- Supports one long edge of a power station's cover plate, between two bulkheads 673 mm apart.
- Datum: the line of the cover's screws, on the cover's underside. M4 screws come from above, 100 and 300 mm to each side of the middle.
- Each bulkhead has an M4 clearance hole on that line, 7.5 mm down.
- On one side of the case a hatch lies flush in the cover. Its edge is 7 mm inward of the line and needs a rest. Hinge nuts hang below, from 11.5 mm inward and from 5.5 mm outward.
- On the other side a thin panel needs a flat upright face to stick to.
- Load: a quarter of the 2.5 kg cover (estimate) in a 20 g knock, 0.625 × 9.81 × 20 = 123 N, spread along the length.
- Both sides should take the same piece: 2,400 a year.

The same small section runs the full 673 mm and is needed 2,400 times a year, so it is a 6063-T6 extrusion, sawn, then drilled and tapped in a jig.

The body is 8 × 12 mm. That leaves 2 mm of metal on each side of an M4 thread, and room for an M4 thread 12 mm deep in each end. Its outer face, 4 mm from the screw line, is flat for the panel and clears the outer hinge nuts by 1.5 mm.

A ledge 6 mm wide and 2 mm thick runs along the top. It reaches 10 mm inward of the screw line, so the hatch rests on 3 mm of it, and the hatch's own nuts still pass by 1.5 mm.

The weakest place is a screw hole 100 mm from the middle. There 123 N gives about 9.4 N m on 96 mm³, leaving out the ledge: 98 MPa, roughly half of yield.

The part in OpenSCAD (millimetres):

```openscad
// Rim rail. Carries the cover plate's long edge; Z = 0 on top, Y = 0 midway.

$fn = 96;

SIDES = [-1, 1];
PITCH = 0.7;  // M4
SHEET = 1.5;
PLATE = 2;
TRAY_Y = [-320, 356];
BAY_Y = [TRAY_Y[0] + SHEET, TRAY_Y[1] - SHEET];
BAY_MID = (BAY_Y[0] + BAY_Y[1]) / 2;
RAIL_W = 8;
RAIL_H = 12;
RAIL_LEDGE = 6;
RAIL_SCREW_Y = [for (k = [-3, -1, 1, 3]) BAY_MID + k * 100];
RAIL_L = BAY_Y[1] - BAY_Y[0];
RAIL_END_Z = -7.5;
RAIL_END_DEEP = 12;
RAIL_HOLES = [for (y = RAIL_SCREW_Y) [0, y - BAY_MID, 0]];
eps = 0.01;

function xy(p) = [p[0], p[1]];
function unit(v) = v / norm(v);

// Arc that rounds the square corner p between its neighbours a and b.
function round_corner(a, p, b, radius) =
    let (u = unit(a - p), v = unit(b - p), steps = $fn / 4)
    [for (i = [0 : steps])
        let (t = 90 * i / steps)
        p + radius * (u * (1 - sin(t)) + v * (1 - cos(t)))];

// A face through square corners [u, v, radius].
module outline(points) {
    n = len(points);
    polygon([
        for (i = [0 : n - 1])
            each round_corner(xy(points[(i + n - 1) % n]), xy(points[i]),
                              xy(points[(i + 1) % n]), points[i][2])
    ]);
}

// Tapped hole along +z, whose core hole goes on a little.
module blind_thread(d, depth) {
    translate([0, 0, -eps]) {
        cylinder(d = d, h = depth + eps);
        cylinder(d = d - PITCH, h = depth + 3 + eps);
    }
}

// A bar with a ledge for the hatch.
module rail_section() {
    half = RAIL_W / 2;
    tip = -RAIL_W / 2 - RAIL_LEDGE;
    outline([
        [half, 0, 0.5],
        [tip, 0, 0.5],
        [tip, -PLATE, 0.5],
        [-half, -PLATE, 1.5],
        [-half, -RAIL_H, 1],
        [half, -RAIL_H, 1]
    ]);
}

module rail() {
    difference() {
        rotate([90, 0, 0])
            linear_extrude(height = RAIL_L, center = true)
                rail_section();

        for (p = RAIL_HOLES)
            translate(p + [0, 0, -RAIL_H - eps])
                cylinder(d = 4, h = RAIL_H + 2 * eps);

        for (s = SIDES)
            translate([0, s * RAIL_L / 2, RAIL_END_Z])
                rotate([s * 90, 0, 0])
                    blind_thread(4, RAIL_END_DEEP);
    }
}

rail();
```
